- Turns the output of a toy's gearbox into a side-to-side stroke of 4 mm each way, about 1.65 times a second.
- Datum: the rear face of the gearbox wall; distances run backward, on the crank's axis.
- Wall: 1.5 mm thick, with a round hole of 5.12 mm that is the shaft's rear bearing.
- Shaft: 2 mm steel, knurled to about 2.08 mm, comes from the front. It is pressed in by hand tool and must stop at a repeatable depth.
- The last gear, pressed on the same shaft, must be held 0.2 mm clear of the wall's front face.
- Slider: a plate from 2.7 to 4.9 mm, with an upright slot 3.12 mm wide across the axis. Nothing may stand out behind it.
- A fixed boss 4 mm across, 10 mm below the axis, reaches 2.1 mm back.
- Torque up to 61 N·mm, so about 15 N on the slot in mid-stroke, and up to about 47 N if the slider jams near an end.
- 200,000 a year.

The stroke sets the throw: a pin on a 4 mm radius in the slider's slot. The pin is 3 mm across and ends flush with the slider's back. With 15 N at the slot's middle, 1.4 mm from its root, it sees 15·1.4/2.65 = 8 MPa. If the slider jams at an end of its stroke, only friction at the pin and the hub, about 0.2, takes up the torque: 61/(0.2·4 + 0.2·2.5) = 47 N, or 25 MPa. Acetal yields at about 65 MPa. So a moulded acetal pin is enough and no steel pin has to be inserted.

The disc is 12.2 mm across and 2.2 mm thick. It leaves 0.6 mm round the pin and nearly 2 mm to the fixed boss.

In front, a 5 mm hub, 1.9 mm long, runs in the wall with 0.12 mm of play. Acetal on the wall's plastic makes the bearing, so no bush is needed. The hub's end is also the gear's stop, 0.2 mm beyond the wall.

The bore is blind: 1.92 mm across, 3.3 mm deep, with a 0.8 mm floor. The shaft is pressed until it lands there, which fixes the depth without a gauge. Disc, pin and hub all run in one direction, so a plain two-part tool makes it.

CAD program (CadQuery, mm):

```python
"""Crank. z = 0 is the disc's back, 2.4 mm behind the wall's rear face, and z runs forward. The pin stands on the disc's back, and the hub runs in the gearbox's wall. The shaft is pressed to the floor of the bore, and the output gear up to the hub."""

import cadquery as cq

PLAY = 0.2
SHAFT_D = 2
PRESS = 0.08  # on knurled shafts, whose ridges stand 0.08 above the diameter drawn
CRANK_R = 4
CRANK_PIN = 3
BLIND = 0.8  # the floor of a blind bore, on which a pressed shaft stops
BOX_SPLIT_Y = -6.6
PLATE_T = 2.2
ROD_Y = -4.9
GEAR_Y = BOX_SPLIT_Y - PLAY  # the back of the rearmost gears

high = ROD_Y + PLATE_T - GEAR_Y

pin = (
    cq.Workplane("XY")
    .center(0, CRANK_R)
    .circle(CRANK_PIN / 2)
    .extrude(-(PLATE_T + 0.3))
    .faces("<Z")
    .chamfer(0.3)
)

result = (
    cq.Workplane("XY")
    .circle((2 * CRANK_R + 4.2) / 2)
    .extrude(PLATE_T)
    .faces(">Z")
    .workplane()
    .circle(5 / 2)
    .extrude(high - PLATE_T)
    .faces(">Z")
    .workplane()
    .hole(SHAFT_D - PRESS, high - BLIND)
    .faces(">Z")
    .edges()
    .chamfer(0.3)
    .union(pin)
)
```
